Measure back from the rear face of a network jack's contact carrier, and out from its centre. A 12.4 mm wide board fills the first 1.6 mm and must be held there; from it stand eight forked wire contacts, 0.4 mm thick, 2.8 mm wide at the root and 1.8 mm at their tips (9.8 mm back), 5 mm either side at heights 3.9, 0.6, -2.7 and -6 mm, and this part backs their tines and guides a wire carrier, 13.9 mm wide and 15 mm high, that presses wires of 0.8 to 1.45 mm across them with 25 N each and stops at 10.3 mm. The contact carrier's webs reach 7.1 mm out and 3.6 mm back, and its corner bosses, beyond 7.5 mm above and below centre, 7.3 mm out and as far back; key seats 0.5 mm deep in its rear face run from 7.15 mm out to its sides, at heights 3.7 to 5.5 mm. A housing shelf 9 mm wide, from 5.7 mm above centre upward, reaches 4.6 mm back, two housing straps of the same width, 8.8 mm above and below centre, have 4.8 mm eyes ending at 8.4 mm, and side covers swing past 5 mm back, 7.45 mm out; 500,000 a year, V-0.

PC V0 suits a part with snap barbs and thin partitions. Everything lies along one draw, so the mould needs no slides.

Two rows of partitions carry the wire gaps, 1.3 to 1.4 mm wide and flared at the mouth. Each fork's edges stand in grooves with 0.05 mm of room a side: thin wire is gripped by the free tines, and thick wire meets tines that the grooves back. The steel that forms the grooves tapers 3 degrees a side, so the partitions are about 1.7 mm thick at the foot and 1.4 mm at the tips, where the wire carrier stops.

Walls above and below guide the carrier with 0.1 mm of play. Two ribs on the front press the board home.

The barbs catch the straps by about 0.4 mm. Their faces lean and leave 0.3 mm of play, so each strap can click in. A 0.3 mm bevel on the rear corners clears the swinging covers.

CAD program (CadQuery, mm):

```python
"""IDC block.

x runs toward the plug, y out and z up from the centre; the contact carrier's rear face lies at x = -15.6.
Below, the contact carrier is the contact holder, the wire carrier the manager, and the side covers the wings.
"""

from math import radians, tan
import cadquery as cq

DRAFT, SHUT = 0.5, 3  # degrees: usual draft, and the lean of faces along which a mould's halves shut on each other
LEAN = tan(radians(SHUT))
WALL, PLAY, EDGE, LAP, LEAD = 1.1, 0.1, 0.4, 0.2, 0.5  # usual wall, play a side, edge radius, overlap of features, lead-in
CORE_Y, CORE_Z = 8.5, 10  # half width and half height of the white body
NOSE_W = 14.5
WAIST_Z = (-3.5, 3.8)  # heights between which the flanks are notched; the keys start at the upper one
KEY_H = 1.6
KEY_L = 0.4
TONGUE_Y = 4.5
TONGUE_T = 1.2
STRAP_END, STRAP_EYE_X, STRAP_EYE_Y, BARB = -25.5, -24, 2.4, 0.45  # snap straps
BARB_X, BARB_Y = (STRAP_EYE_X + 0.15, STRAP_EYE_X + 0.35), STRAP_EYE_Y - PLAY  # root and crest of the barb's face, 0.3 clear of the eye's end where the strap bears, so that every strap clicks in
ROOF_Z = 5.7
HOLDER_X = -15.6
BOSS_Y, BOSS_Z, WEB_Y = 7.3, 7.5, (6.3, 7.1)  # the contact holder's corner bosses, and the webs that join them beside the board
BOARD_T = 1.6
BOARD_X = HOLDER_X - BOARD_T
IDC_Y, IDC_Z = 5, [3.9 - 3.3 * n for n in range(4)]
IDC_SPOTS = [(side * IDC_Y, z) for side in (-1, 1) for z in IDC_Z]
IDC_T = 0.4
IDC_W = 2.8
IDC_WAIST_W, IDC_TIP_W = 2.2, 1.8  # at the plinth's top, and at the tips
BLOCK_X, FLOOR_X, INNER_Y = (-20.4, HOLDER_X), -19.2, 6.95
FLANK_NOTCH = (1.4, 0.3)
SWING_ROOM = 0.3  # bevel on the floor's rear corners
PLINTH_X, TOWER_X, TOWER_T, TOWER_TOP, GAP_W = -21.1, -25.9, 1.5, 6.3, 1.4  # partitions on their plinths, and the wire gaps between them
TINE_ROOM = 0.05  # a tine spreads so far, and then its groove backs it
GUIDE_Z, BOARD_RIB_Y, BOARD_RIB_Z = (7.6, 8.7), 2, (-6, -1)  # guide walls and ribs
WING_Y = 8.55
INSIDE_Y = WING_Y - WALL  # leaves 0.5 beside the manager for the wires' cut ends


def at_x(x):
    """Workplane with the axes y and z; it looks toward the plug."""
    return cq.Workplane("YZ", origin=(x, 0, 0))


def both(half):
    return -half, half


def span(x, y, z, taper=0, flip=""):
    """A block between its faces, tapered from the first x to the second, with its mirror images across "y" or "z"."""
    centres = [(a * sum(y) / 2, b * sum(z) / 2) for a in (1, -1)[: 1 + ("y" in flip)] for b in (1, -1)[: 1 + ("z" in flip)]]
    return at_x(x[0]).pushPoints(centres).rect(y[1] - y[0], z[1] - z[0]).extrude(x[1] - x[0], taper=taper)


def mirrored(half):
    """A whole outline from its half on the positive side of the first axis."""
    return [*half, *[(-u, v) for u, v in reversed(half)]]


def idc_groove():
    """Each IDC passes a funnel in the block's floor, and its edges stand in the partitions, whose grooves close on its tips."""

    def thick(x):
        return IDC_T + PLAY + 2 * (x - TOWER_X) * LEAN

    return (
        at_x(FLOOR_X)
        .rect(thick(FLOOR_X), IDC_W)
        .workplane(offset=PLINTH_X - FLOOR_X)
        .rect(thick(PLINTH_X), IDC_WAIST_W + 2 * TINE_ROOM)
        .workplane(offset=TOWER_X - PLINTH_X)
        .rect(thick(TOWER_X), IDC_TIP_W + 2 * TINE_ROOM - PLAY / 2)
        .loft(ruled=True)
    )


def partitions():
    """Two rows, with a wire gap for each IDC; they are thicker at the foot, where their grooves are widest."""
    gap = mirrored([(GAP_W / 2 - PLAY / 2, PLINTH_X), (GAP_W / 2, TOWER_X + LEAD), (GAP_W / 2 + LAP, TOWER_X)])
    z = (-sum(GUIDE_Z) / 2, TOWER_TOP)
    tower_y = (IDC_Y - TOWER_T / 2 - PLAY, IDC_Y + TOWER_T / 2 + PLAY)
    plinth_y = (IDC_Y - TOWER_T / 2 - LEAD, IDC_Y + TOWER_T / 2 + LEAD)
    rows = span((BLOCK_X[0], TOWER_X), tower_y, z, taper=3 * DRAFT, flip="y").faces("<X").edges().chamfer(LAP)
    rows = rows.union(span((BLOCK_X[0], PLINTH_X), plinth_y, z, taper=DRAFT, flip="y"))
    for idc_z in IDC_Z:
        rows = rows.cut(cq.Workplane("XZ").polyline([(x, idc_z + w) for w, x in gap]).close().extrude(INNER_Y, both=True))
    return rows


back, front = BLOCK_X

# barbs for the straps, which narrow toward their catches
seat, top = GUIDE_Z[1] - PLAY, CORE_Z - TONGUE_T + BARB
barbs = (
    cq.Workplane("XZ")
    .polyline([(back, GUIDE_Z[1]), (back, seat), (BARB_X[0], seat), (BARB_X[1], top), (BARB_X[1] + WALL, top)])
    .close()
    .extrude(BARB_Y, both=True)
    .mirror("XY", union=True)
    .intersect(span((FLOOR_X, STRAP_END), both(BARB_Y), both(CORE_Z), taper=SHUT))
)

# floor, notched for the housing's shelf above and its strap below
floor = (
    span((back, FLOOR_X), both(CORE_Y), both(CORE_Z))
    .edges("|X")
    .fillet(EDGE)
    .cut(span((back, FLOOR_X), both(TONGUE_Y + PLAY), (ROOF_Z - PLAY, CORE_Z)))
    .cut(span((back, FLOOR_X), both(TONGUE_Y + LAP), (-CORE_Z, -GUIDE_Z[1])))
)

# flanks
flank_y = (BOSS_Y + PLAY, CORE_Y)
flank = cq.Sketch().rect(flank_y[1] - flank_y[0], 2 * CORE_Z).vertices(">X").fillet(EDGE)
flanks = (
    cq.Workplane("YZ", origin=(FLOOR_X, sum(flank_y) / 2, 0))
    .placeSketch(flank)
    .extrude(front - FLOOR_X, taper=DRAFT)
    .union(span((FLOOR_X, front), (WEB_Y[1] + PLAY, CORE_Y - EDGE), both(BOSS_Z - PLAY), taper=DRAFT))
    .mirror("XZ", union=True)
)

# bevels, past which the wings' walls swing
bevels = (
    cq.Workplane("XY")
    .polyline([(back, INSIDE_Y), (back + SWING_ROOM, CORE_Y), (back, CORE_Y)])
    .close()
    .extrude(CORE_Z, both=True)
    .mirror("XZ", union=True)
)

block = floor.union(barbs).union(flanks).cut(bevels)

# keys into the contact holder
block = block.union(span((front, front + KEY_L), (NOSE_W / 2, CORE_Y - PLAY), (WAIST_Z[1], WAIST_Z[1] + KEY_H), flip="y"))

# notch in each flank
block = block.cut(span((front, front - FLANK_NOTCH[0]), (CORE_Y - FLANK_NOTCH[1], CORE_Y), WAIST_Z, flip="y"))

# ribs that hold the board on the contact holder
block = block.union(span((FLOOR_X, BOARD_X), (BOARD_RIB_Y, BOARD_RIB_Y + WALL), BOARD_RIB_Z, taper=DRAFT, flip="y"))

# walls that guide the manager
guides = (
    span((back, STRAP_END), both(INNER_Y), GUIDE_Z, taper=DRAFT, flip="z")
    .faces("<X")
    .edges("|Y")
    .filter(lambda e: abs(e.Center().z) < sum(GUIDE_Z) / 2)
    .chamfer(LEAD)
)
block = block.union(guides).union(partitions())

groove = idc_groove()
for y, z in IDC_SPOTS:
    block = block.cut(groove.translate((0, y, z)))

result = block
```
